When a delivery robot docks, two metal bars on its front take 29.2 V at 3 A, and this part holds and insulates them and an infrared eye. From the eye's axis (M12x1 thread), the bars lie level, 16 above and 16 below; each is 62 x 5 with round ends, 10 deep, its face 21 in front of a metal bracket, and is drawn back by M2.5 screws 20 to each side, through brass sleeves 4.5 in diameter and 11 long. The bracket has 16 mm holes behind eye and screws, and 4.5 holes 32 to each side of the eye; the dock presses each bar with 20 N, a cover lies 15.9 in front of the bracket, mop water may splash, and 300 are needed a year.

Acetal insulates, takes up hardly any water and mills cleanly; 300 a year don't pay for a mould. The block is 80 x 52 x 14, which keeps nearly 2 mm from the cover.

Each bar sits in a pocket of 62.2 x 5.2, 3.2 deep, which keeps it from turning and carries the dock's push over its whole back. The floor left under the pocket is 10.8, to be held within 0.1, and the sleeves are 11 long, so the screws clamp bar, sleeve and terminal metal to metal. Were the plastic in that stack, it would creep and the joint would loosen and heat. Pockets 3 deep would risk that: they leave a floor of 11, and bar and terminal are wider than the sleeve holes, so a floor even 0.05 too thick would take the screws' force. The bars have about 0.2 of play, and the dock presses them onto the floor, which takes their faces from 21 back to 20.8. The sleeve holes are 4.6.

The bars end up 27 mm apart. Two M4 threads, level with the eye and 32 out, lie clear of both pockets and take screws from behind the bracket. The eye screws into the middle, so one part fixes all three heights. The back is faced last, because the bars' reach is measured from it.

The model, in CadQuery, shows the M12x1 and M4 threads as plain holes of 12 and 4; they are drilled 11 and 3.3, and tapped:

```python
"""Contact block. z points forward from the bracket's face, y up from the dock eye."""

import cadquery as cq

EYE_Z = 122
CONTACT_ZS, CONTACT_LENGTH, CONTACT_HEIGHT = (106, 138), 62, 5


def grid(xs, ys):
    return [(x, y) for x in xs for y in ys]


def both(a):
    return (-a, a)


BLOCK_HOLES = grid(both(32), [EYE_Z])
CONTACT_HOLES = grid(both(20), CONTACT_ZS)
BLOCK = (80, 52, 14)
CONTACT_POCKET, CONTACT_PLAY = 3, 0.2  # the bars sit 3 deep on their sleeves, which are longer than the floor is thick by the play
EYE_THREAD = 12
CONTACT_SLEEVE_HOLE = 4.6


def shifted(places, dx, dy):
    return [(x + dx, y + dy) for x, y in places]


block = (
    cq.Workplane("XY")
    .box(*BLOCK, centered=(True, True, False))
    .edges("|Z")
    .fillet(4)
    .faces(">Z")
    .workplane(origin=(0, 0, 0))
    .pushPoints([(0, z - EYE_Z) for z in CONTACT_ZS])
    .slot2D(CONTACT_LENGTH + 0.2, CONTACT_HEIGHT + 0.2)
    .cutBlind(-CONTACT_POCKET - CONTACT_PLAY)
    .pushPoints(shifted(CONTACT_HOLES, 0, -EYE_Z))
    .hole(CONTACT_SLEEVE_HOLE)
    .pushPoints(shifted(BLOCK_HOLES, 0, -EYE_Z))
    .hole(4)
    .pushPoints([(0, 0)])
    .hole(EYE_THREAD)
)

result = block
```
